- Carries a propeller and a motor's rotating bell in two ball bearings, and takes the propeller's lift.
- Heights in mm above the motor's mounting face.
- Bearings: 6 bore, at 3 to 8 and 22.5 to 27.5. Only their inner rings, up to 8.9 across, may be touched.
- Bell hub: bore 6.5, from 30.5 to 36, fixed for good.
- Propeller: bore 6, from 36 to 49; then a 2 washer and an M6 lock nut 7.5 high, tightened to 2.5 N m.
- Below: a brass washer 8.4 across and an M3 screw. With these off, the rotor must lift out by hand.
- Lift: 54 N. The bell drives the propeller directly, so the shaft carries no drive torque.
- Top no higher than 70. Speed 9,400 rpm. Outdoors. 8,000 a year.

Nut tension loads this shaft far more than lift. At 2.5 N m an M6 nut pulls about 2.5 / (0.2 x 0.006) = 2,080 N. The weakest section is the 4.6 mm relief under the thread: with the 54 N lift it sees 2,140 / 16.6 = 129 MPa of tension, besides the twist of tightening.

Stainless 420 resists weather and can be hardened, so the shaft is turned, hardened and ground.

From the bottom up:
- The journal is 5.99 mm, a sliding fit, so the rotor comes out by hand.
- The end is tapped M3, 6.5 mm deep, and stands 0.1 mm proud of the lower bearing's face, which leaves the rotor a little end float.
- A collar of 8.4 mm rests on the upper bearing's inner ring and clears the outer one.
- The bell seat is 6.53 mm, a 0.03 mm press.
- The propeller seat is 5.96 mm.
- The M6 thread starts at 49.8 mm, below the nut's seat at 51 mm, and the shaft ends at 62 mm, 3.5 mm above the nut.

The model, in build123d:

```python
"""Shaft."""

import math
from build123d import *

WEB_Z = 30.5
SEAT_Z = 36
PRESS = 0.03
BEARING_BORE = 6
BEARING_W = 5
BEARING_ZS = (3, 22.5)
JOURNAL_D, END_FLOAT = BEARING_BORE - 0.01, 0.1  # under 5.992, the smallest bore of a normal-class bearing: the bell slides out once its screw is undone
SHAFT_END = BEARING_ZS[0] - END_FLOAT
TUBE_TOP = BEARING_ZS[1] + BEARING_W
SHAFT_D, SHAFT_TOP, SHAFT_TIP, CENTRE_HOLE = 6, 62, 0.8, 2.6  # M6 x 1 propeller shaft
COLLAR_D = 8.4
CAP_BORE = 6.5
PROP_PLAY = 0.04
RELIEF_D = 4.6
RELIEF_Z = 47.8
RELIEF_L = 2
RETAINER_THREAD = 6.5
LEAD_IN = 0.3


def turned(profile):
    """The half section (radius, z) of a round piece."""
    with BuildSketch(Plane.XZ) as section:
        Polygon(*profile, align=None)
    return section.sketch


r, journal, seat, prop, c, low = SHAFT_D / 2, JOURNAL_D / 2, (CAP_BORE + PRESS) / 2, (SHAFT_D - PROP_PLAY) / 2, LEAD_IN, SHAFT_END
with BuildPart() as shaft:
    revolve(turned([(0, low), (journal - c, low), (journal, low + c), (journal, TUBE_TOP), (COLLAR_D / 2, TUBE_TOP), (COLLAR_D / 2, WEB_Z), (seat, WEB_Z), (seat, SEAT_Z - 1), (prop, SEAT_Z - 0.2),
                    (prop, RELIEF_Z), (RELIEF_D / 2, RELIEF_Z), (RELIEF_D / 2, RELIEF_Z + RELIEF_L), (r, RELIEF_Z + RELIEF_L), (r, SHAFT_TOP - SHAFT_TIP), (r - SHAFT_TIP, SHAFT_TOP),
                    (CENTRE_HOLE / 2, SHAFT_TOP), (0, SHAFT_TOP - CENTRE_HOLE / 2 / math.tan(math.radians(30)))]), Axis.Z)
    with Locations(Pos(0, 0, low) * Rot(180, 0, 0)):
        CounterSinkHole(3 / 2, 3 / 2 + 0.2, RETAINER_THREAD, 90)
        Hole(2.5 / 2, RETAINER_THREAD + 1.5)

result = shaft.part
```
